The lower edge of a vehicle's door, 3 mm aluminium sheet, is held only by screws 1,132 mm apart and would bow between them, so 80 stiffeners are needed a year for its inner face. Measured up the sheet from that edge, a rubber seal takes the first 4 mm and a screen's flange begins at 25.3 mm; the door's brackets stand from 551 mm outward on both sides of the middle. Someone may pull the edge outward with 200 N at mid-span, and it must spring back; the outside of the door has to stay smooth, and rain can reach the seal.

Only 21 mm is free between seal and screen, so the stiffness has to come from depth behind the sheet. A square tube of 20 × 20 × 2 mm fits that strip and is a stock size.

At mid-span 200 N over 1,132 mm gives 57 N m. Even if the tube worked alone, its 756 mm³ would see 75 MPa, under half the yield of 6063-T6. Bonded on, the sheet works with it and about doubles the stiffness. Adhesive also leaves no screw heads or weld marks outside.

The tube is sawn to 1,060 mm, which leaves 21 mm to the bracket at each end. It needs no holes or bends.

How far the seal's own push bows the edge is still to be tested.

The part in FreeCAD (millimetres):

```python
"""Door foot rib. The origin is the tube's middle, and x runs along it; on the door that middle lies 15 mm up the sheet from the lower edge."""

import FreeCAD as App
import Part
from FreeCAD import Vector

BAR_WALL = 2
BAR_R = 2

DOOR_RIB, DOOR_RIBS = 20, {"Door foot rib": (1060, 13), "Door head rib": (760, 600)}  # square tubes inside the door: length, and rise of the middle from a line 2 mm above the door's lower edge
length = DOOR_RIBS["Door foot rib"][0]
size = DOOR_RIB
wall = BAR_WALL
r = BAR_R
bore = size - 2 * wall

piece = Part.makeBox(length, size, size, Vector(-length / 2, -size / 2, -size / 2))
piece = piece.makeFillet(r, [e for e in piece.Edges if abs(e.Length - length) < 1e-6])
piece = piece.cut(Part.makeBox(length, bore, bore, Vector(-length / 2, -bore / 2, -bore / 2)))

result = piece
Part.show(result)
```
